- One of two upright sides of a robot's vacuum hand. They hang the cup deck from the roof under the tool flange.
- Datum: flange axis (x = 0) and flange face (z = 0), z upward.
- Roof: underside at z = −105 mm, from x = −140 to 148 mm. Six M5 screws come down at x = ±45, ±85 and ±125 mm.
- Deck: top at z = −510 mm, joined for good. It runs forward to x = 345 mm, with cup blocks centred at 100 and 265 mm.
- Valve plate, on one side only: M6 screws at (−105, −125), (−105, −310), (−105, −380), (0, −125), (105, −125) and (18, −396).
- Load: about 50 kg hangs from the pair, with up to 1 g sideways.
- Every kilogram comes off the payload.
- 400 a year.

Sideways braking decides the thickness. Each side takes 50 × 9.81 / 2 = 245 N at the deck, 405 mm below the roof. Counted as held at one end only, a 10 mm plate 290 mm wide sees 245 × 405 / 4,833 = 21 MPa. That is modest even where welding has softened the 6061.

The plate is laser-cut, and its lower edge is welded to the deck. There it runs forward in a toe to x = 215 mm, so the front cup blocks overhang by 50 mm instead of 115 mm. Two windows near the bottom leave about 125 mm of width. With both ends held, the moment there is half, 50 N m, and the stress 24 MPa.

The top edge has six M5 threads, 16 mm deep. The roof can then be machined by itself and screwed on after welding, so weld distortion doesn't reach the seat for the flange.

Both sides are cut and tapped alike. The six M6 threads for the valve plate stay empty in one of them, which saves a second part number.

CAD program (OpenSCAD, mm):

```openscad
// Frame side.

$fn = 96;
eps = 0.01;

PITCH = 0.8;  // M5

ADAPTER_H = 95;
FRAME_X = [-140, 150];
FRAME_T = 10;
DECK_Z = -520;

FRAME_TOP = -ADAPTER_H - FRAME_T;
DECK_TOP = DECK_Z + FRAME_T;
VALVE_PLATE_SCREWS = concat(grid([-105], [-125, -310, -380]), grid([0, 105], [-125]), [[18, -396]]);
ROOF_SCREWS_X = [-125, -85, -45, 45, 85, 125];  // the roof is finished by itself and screwed to the welded frame

function grid(us, vs) = [for (u = us, v = vs) [u, v]];

function unit(v) = v / norm(v);

// The points of an arc of radius r that rounds the corner p between its neighbours.
function arc(before, p, after, r) =
    let (
        a = unit(before - p),
        b = unit(after - p),
        half = acos(a * b) / 2,
        centre = p + unit(a + b) * r / sin(half),
        start = p + a * r / tan(half) - centre,
        from = atan2(start[1], start[0]),
        sweep = sign(cross(-a, b)) * (180 - 2 * half),
        steps = ceil($fn * abs(sweep) / 360)
    )
    [for (i = [0:steps]) centre + r * [cos(from + sweep * i / steps), sin(from + sweep * i / steps)]];

// A polygon: [u, v] stays sharp, [u, v, radius] becomes an arc.
module rounded(points) {
    n = len(points);
    at = [for (p = points) [p[0], p[1]]];
    polygon([
        for (i = [0:n - 1])
            each len(points[i]) < 3
                ? [at[i]]
                : arc(at[(i + n - 1) % n], at[i], at[(i + 1) % n], points[i][2])
    ]);
}

module outline() {
    rounded([
        [FRAME_X[0], DECK_TOP], [215, DECK_TOP], [235, -420, 10],
        [FRAME_X[1], -400, 20], [FRAME_X[1], FRAME_TOP], [FRAME_X[0], FRAME_TOP]
    ]);
}

module windows() {
    rounded([[-120, -500, 5], [-45, -455, 5], [-120, -455, 5]]);
    rounded([[-45, -498, 5], [185, -498, 6], [185, -468, 6], [5, -468, 10]]);
}

// A tapped hole down from the origin; its core hole ends three pitches under the thread.
module tap(d, depth, pitch) {
    translate([0, 0, -depth])
        cylinder(d = d, h = depth + eps);
    translate([0, 0, -depth - 3 * pitch])
        cylinder(d = d - pitch, h = depth + 3 * pitch);
}

difference() {
    translate([0, FRAME_T, 0])
        rotate([90, 0, 0])
            linear_extrude(FRAME_T)
                difference() {
                    outline();
                    windows();
                    for (at = VALVE_PLATE_SCREWS)
                        translate(at)
                            circle(d = 6);
                }

    for (x = ROOF_SCREWS_X)
        translate([x, FRAME_T / 2, FRAME_TOP])
            tap(5, 16, PITCH);
}
```
